On the flat deck of a mobile robot, 550 mm wide and at 790 mm height, an operator needs a housing for a touchscreen and controls. The screen's bezel is 241 x 194 mm, its cut-out 227 x 176 mm, and it reaches 44 mm deep. An emergency stop, two push buttons and a key switch belong beside it; a brake release button and another key switch go on the back, out of casual reach. All six fit 22.3 mm holes. Measured from the cabinet's centre, a signal lamp in front ends at y = -430 mm, and M5 screws come up through the deck at x = ±190, y = -403 and -57. Flat plates 2 mm thick will close both ends. People stand to use it and will lean on it. Fifty are built a year.

A standing operator looks down on a deck at 790 mm, so the face leans back by 19°. At 250 mm height the slope is 264 mm long, enough for the 194 mm bezel with room above and below.

Front, top and back are one sheet of 2 mm DC01, laser-cut with all its openings and folded four times. That leaves no seam on the face where people lean. The ends are welded on afterwards, and the sheet is 466 mm wide so that the finished console measures 470. At this volume a moulded housing would not repay its tool.

The lowest edges turn inward by 26 mm as feet. They hold rivet bushes in 7.9 mm holes, so the screws come from under the deck and none show. The feet are bent first, while the sheet is still open.

The screen sits to the right and the four controls to its left. The brake release and its key switch are in the upright back.

The part in FreeCAD (millimetres):

```python
"""Console hood. Its origin is the cabinet's centre, on top of the deck; x is the brief's y, and y is the brief's -x."""

import math
import FreeCAD as App
import Part
from FreeCAD import Vector

STRAP_FOOT = 26
RIVET_BUSH = {3: (5.5, 7.9, 3.2), 4: (6.7, 9.5, 3.8), 5: (7.9, 11.1, 4.4)}  # threads for sheet: hole, body, its height
CONSOLE_W, CONSOLE_FRONT, CONSOLE_BACK, CONSOLE_H, CONSOLE_LEAN, CONSOLE_T = 470, -420, -40, 250, 19, 2
CONSOLE_SCREWS = [(x, y) for x in (-190, 190) for y in (CONSOLE_FRONT + 17, CONSOLE_BACK - 17)]
SCREEN_AT = (98, 133)
SCREEN_CUTOUT = (227, 176)
BUTTON_HOLE = 22.3
RELEASE_AT = (-150, 190)
SELECTOR_AT = (-100, 190)
CONSOLE_STOP, START_AT, RESET_AT, KEY_AT = (-82, 90), (-148, 142), (-148, 82), (-82, 182)


def folded(corners, t, r, width):
    """A sheet bent along y. corners (x, z) trace one face; the metal lies to their left; r is the inside radius. Every bend turns left."""
    points = [Vector(x, -width / 2, z) for x, z in corners]
    ways = [(b - a).normalize() for a, b in zip(points, points[1:])]
    lefts = [Vector(-w.z, 0, w.x) for w in ways]
    sides = []
    for shift, radius in ((0, r + t), (t, r)):
        side = []
        start = points[0] + lefts[0] * shift
        for p, a, b in zip(points[1:-1], lefts, lefts[1:]):
            centre = p + (a + b) * ((r + t) / (1 + a.dot(b)))
            begin, middle, end = [centre - d * radius for d in (a, (a + b).normalize(), b)]
            side.append(Part.LineSegment(start, begin).toShape())
            side.append(Part.Arc(begin, middle, end).toShape())
            start = end
        side.append(Part.LineSegment(start, points[-1] + lefts[-1] * shift).toShape())
        sides.append(side)
    first = Part.LineSegment(points[0] + lefts[0] * t, points[0]).toShape()
    last = Part.LineSegment(points[-1], points[-1] + lefts[-1] * t).toShape()
    section = Part.Face(Part.Wire(sides[0] + [last] + sides[1][::-1] + [first]))
    return section.extrude(Vector(0, width, 0))


CONSOLE_KNEE = CONSOLE_FRONT + CONSOLE_H * math.tan(math.radians(CONSOLE_LEAN))
CONSOLE_PROFILE = [(CONSOLE_BACK - STRAP_FOOT, 0), (CONSOLE_BACK, 0), (CONSOLE_BACK, CONSOLE_H), (CONSOLE_KNEE, CONSOLE_H), (CONSOLE_FRONT, 0), (CONSOLE_FRONT + STRAP_FOOT, 0)], CONSOLE_T, CONSOLE_T
CONSOLE_FACE = App.Placement(
    Vector(CONSOLE_FRONT, 0, 0),
    App.Rotation(Vector(0, 0, 1), -90) * App.Rotation(Vector(1, 0, 0), 90 - CONSOLE_LEAN),
)

hood = folded(*CONSOLE_PROFILE, CONSOLE_W - 2 * CONSOLE_T)
depth = 3 * CONSOLE_T

# screen and buttons, drawn flat and then laid on the leaning face
screen = Part.makeBox(
    SCREEN_CUTOUT[0], SCREEN_CUTOUT[1], depth,
    Vector(SCREEN_AT[0] - SCREEN_CUTOUT[0] / 2, SCREEN_AT[1] - SCREEN_CUTOUT[1] / 2, -2 * CONSOLE_T),
)
screen = screen.makeFillet(1, [e for e in screen.Edges if abs(e.Length - depth) < 1e-6])
face_cuts = [screen]
for x, y in (CONSOLE_STOP, START_AT, RESET_AT, KEY_AT):
    face_cuts.append(Part.makeCylinder(BUTTON_HOLE / 2, depth, Vector(x, y, -2 * CONSOLE_T)))
cuts = [s.transformed(CONSOLE_FACE.toMatrix()) for s in face_cuts]

for x, z in (RELEASE_AT, SELECTOR_AT):
    cuts.append(Part.makeCylinder(BUTTON_HOLE / 2, depth, Vector(CONSOLE_BACK - 2 * CONSOLE_T, -x, z), Vector(1, 0, 0)))
for x, y in CONSOLE_SCREWS:
    cuts.append(Part.makeCylinder(RIVET_BUSH[5][0] / 2, depth, Vector(y, x, -CONSOLE_T)))

result = hood.cut(cuts)
Part.show(result)
```
